At the elbow of a powered arm frame, this part carries the joint's bearing housing and the foot of the actuator that bends it. From the elbow's axis, x toward the hand and y forward: the housing has a 32.95 mm spigot, a 49 mm collar behind it, and three M4 threads on a 41 mm circle, one on x; a sensor cap has two M3 screws on the same circle, on y. The upper-arm link is a 30 mm slotted profile along x that ends at x = -32 and takes M6 slot nuts. The actuator is 111 to 166 mm long between eyes, gives 400 N (467 N at most) and moves a point 136 mm down the forearm. Its M8 pin stands it 34 mm off the plate, with a 16 mm washer behind. The forearm bends forward from straight to 90° and needs 7 Nm. Four are made a year.

The actuator's foot has to suit its stroke. At x = -27, y = 28 the eyes are 165 mm apart with the arm straight and 111.3 mm at 90°, just inside its length. The lever never falls below 23 mm, so 400 N gives 9.2 Nm against the 7 needed. There the pin's washer also clears the housing's collar by 6 mm.

One flat plate joins all this: 8 mm of 6061-T6, laser-cut, with the 33 mm spigot seat bored. The outline wraps a 27 mm radius round the housing, 12 mm round the pin and 15 mm over the link. Two 6.6 mm holes at x = -53 and -83 hold it to the slot.

The pin tilts the plate by 467 × 0.034 = 16 Nm. Even with the forearm's 7 Nm added, the 54 mm left beside the pin's hole sees 40 MPa. The cap's M3 threads are tapped in the plate itself, which saves nuts behind.

The part in build123d (millimetres):

```python
"""Elbow plate."""

from collections import namedtuple
from math import acos, atan2, cos, hypot, pi, radians, sin
from build123d import *

CLEAR = {3: 3.4, 4: 4.5, 5: 5.5, 6: 6.6, 8: 9, 10: 11, 12: 13}
SINK = 2.24  # head of an ISO 10642 screw, in diameters
MEDIUM = 8
LINK = 30
Kit = namedtuple("Kit", "name bearing bore outside width ring flange flange_t circle pilot screw bolts end plate spigot collar collar_circle nut nut_d nut_t pitch cap")
SMALL = Kit("Elbow", 6001, 12, 28, 8, 17.1, 32, 5, 24, 8, 4, 3, 35, MEDIUM, 33, 49, 41, "M12", 21, 7.6, 1, 53)
ELBOW_NUT_AT = -68
ELBOW_BASE = (-27, 28)
NUT_PITCH = 30
Ram = namedtuple("Ram", "name eye width closed stroke newtons speed")
ELBOW_RAM = Ram("Elbow actuator", 6, 8, 111, 55, 400, 15)
Pin = namedtuple("Pin", "name height flats thread grip bore eye wire")
ELBOW_PIN = Pin("Elbow pin", 30, 17, 8, SMALL.plate, ELBOW_RAM.eye, ELBOW_RAM.width, 1.2)
Z = Vector(0, 0, 1)


def polar(r, angle):
    return r * cos(radians(angle)), r * sin(radians(angle))


def belt(*wheels):
    """The outline of a belt laid anticlockwise round circles (x, y, r); a negative r is a hollow corner."""
    pairs = list(zip(wheels, wheels[1:] + wheels[:1]))
    normals = [atan2(b[1] - a[1], b[0] - a[0]) - acos((a[2] - b[2]) / hypot(b[0] - a[0], b[1] - a[1])) for a, b in pairs]
    on = lambda c, t: (c[0] + c[2] * cos(t), c[1] + c[2] * sin(t), 0)
    edges = []
    for k, (a, b) in enumerate(pairs):
        start, end = normals[k - 1], normals[k]
        sweep = (end - start) % (2 * pi) - (2 * pi if a[2] < 0 else 0)
        edges += [Edge.make_three_point_arc(on(a, start), on(a, start + sweep / 2), on(a, end)), Edge.make_line(on(a, end), on(b, end))]
    return Face(Wire(edges))


def bolt_circle(kit, d, at=(0, 0)):
    start = 45 if kit.bolts == 4 else 0
    return [(at[0] + x, at[1] + y) for x, y in (polar(d / 2, start + k * 360 / kit.bolts) for k in range(kit.bolts))]


def cap_screws(kit, at=(0, 0)):
    return [(at[0], at[1] + way * kit.collar_circle / 2) for way in (-1, 1)]


def housing_holes(kit, at=(0, 0)):
    """(x, y, d) in the plate that carries a cartridge."""
    return [(*at, kit.spigot), *((*p, CLEAR[kit.screw]) for p in bolt_circle(kit, kit.collar_circle, at)), *((*p, 3) for p in cap_screws(kit, at))]


def nut_pair(at):
    return [(at - NUT_PITCH / 2, 0), (at + NUT_PITCH / 2, 0)]


def plate(face, thickness, holes=(), sunk=()):
    """A flat piece with holes (x, y, d), and countersinks (x, y, screw) in its underside."""
    with BuildPart() as p:
        extrude(face, thickness, dir=Z)
        for x, y, d in holes:
            with Locations((x, y, thickness)):
                Hole(d / 2)
        for x, y, d in sunk:
            with Locations(Plane((x, y, 0), z_dir=-Z)):
                CounterSinkHole(CLEAR[d] / 2, SINK * d / 2, counter_sink_angle=90)
    return p.part


holes = [*housing_holes(SMALL), (*ELBOW_BASE, CLEAR[ELBOW_PIN.thread]), *((*p, CLEAR[6]) for p in nut_pair(ELBOW_NUT_AT))]

result = plate(belt((0, 0, 27), (*ELBOW_BASE, 12), (ELBOW_NUT_AT - NUT_PITCH / 2 + 3, 0, LINK / 2)), SMALL.plate, holes)
```
